At each end of a gantry's two tracks, a shock absorber stops the travelling bridge. Design the block that holds it. 80 are needed a year.

Datum: the top of the steel seat on the track beam, and the seat's outer end.
- The seat is 60 mm wide and offers 115 mm of length. It may be drilled and tapped.
- The absorber has an M45 × 1.5 body and two slotted nuts, 57 mm across and 9.5 mm thick. Its axis lies 49 mm above the seat, over the seat's centre line.
- Its button faces the bridge, 165 mm inboard of the seat's outer end. The threaded body begins 101 mm behind the button's face and is 145 mm long.
- Force: 11 kN along the axis, outward.
- Folded bellows pass over the block, 80 mm above the seat.
- Dry hall with metal dust.

The absorber pushes 49 mm above the seat, so the block wants to tip over its outer edge. I give it an L shape: a 40 mm thick upright at the seat's end and a 60 mm toe towards the bridge. Two M12 screws in the toe sit 85 mm from the tipping edge and share 11 × 49 / 85 = 6.3 kN. Two 8 mm spring pins take the push, so it does not rest on friction.

The toe is 20 mm thick. The absorber's nut reaches down to 20.5 mm, so it cannot be thicker. At its root the toe sees 6.3 kN × 45 mm over a 60 × 20 mm section, about 71 MPa, which S235 carries.

The upright is 78 mm high, 2 mm under the bellows. A plain 45.5 mm bore lets the two nuts set the absorber's place. The block is milled from 80 × 60 mm bright bar, which already has its underside and its two sides, and blackened. The top is milled down to 78 mm, as 80 mm would touch the bellows, and the sawn ends are milled too, as the outer nut seats on one of them.

The part in FreeCAD (millimetres):

```python
"""Stop block. The origin lies on the seat's top and centre line, at the upright's inner face, 40 mm inboard of the seat's outer end; +y points outward. ABSORBER_Z counts from the beam's top, 16 mm below the seat's."""

import FreeCAD as App
import Part
from FreeCAD import Vector

UP = Vector(0, 0, 1)
FRONT = Vector(0, -1, 0)


def both(half, middle=0):
    return middle - half, middle + half


def grid(xs, ys, zs):
    """Every point with one of these x, y and z; each is a number or a tuple."""
    xs, ys, zs = (v if isinstance(v, tuple) else (v,) for v in (xs, ys, zs))
    return [Vector(x, y, z) for x in xs for y in ys for z in zs]


CLEAR = {4: 4.5, 5: 5.5, 6: 6.6, 8: 9, 10: 11, 12: 13.5, 16: 17.5, 20: 22}
RAIL_SEAT_W = 60
RAIL_SEAT_T = 16
ABSORBER_Z = 65
STOP_BORE = 45.5
STOP_T = 40
STOP_H = 78
STOP_TOE = 60
STOP_FOOT = 20
STOP_HOLES, STOP_PINS = grid(both(17), -45, STOP_FOOT), grid(both(22), -22, STOP_FOOT)
RACK_PIN = 8


def slab(xs, ys, zs):
    size = [max(v) - min(v) for v in (xs, ys, zs)]
    return Part.makeBox(*size, Vector(min(xs), min(ys), min(zs)))


def drilled(shape, points, normal, d, depth):
    return shape.cut([Part.makeCylinder(d / 2, depth, p, normal * -1) for p in points])


block = slab(both(RAIL_SEAT_W / 2), (0, STOP_T), (0, STOP_H))
block = block.fuse(slab(both(RAIL_SEAT_W / 2), (-STOP_TOE, 0), (0, STOP_FOOT))).removeSplitter()
block = drilled(block, STOP_HOLES, UP, CLEAR[12], STOP_FOOT)
block = drilled(block, STOP_PINS, UP, RACK_PIN, STOP_FOOT)
block = drilled(block, [Vector(0, 0, ABSORBER_Z - RAIL_SEAT_T)], FRONT, STOP_BORE, STOP_T)  # absorber M45 x 1.5, between two nuts

result = block
Part.show(result)
```
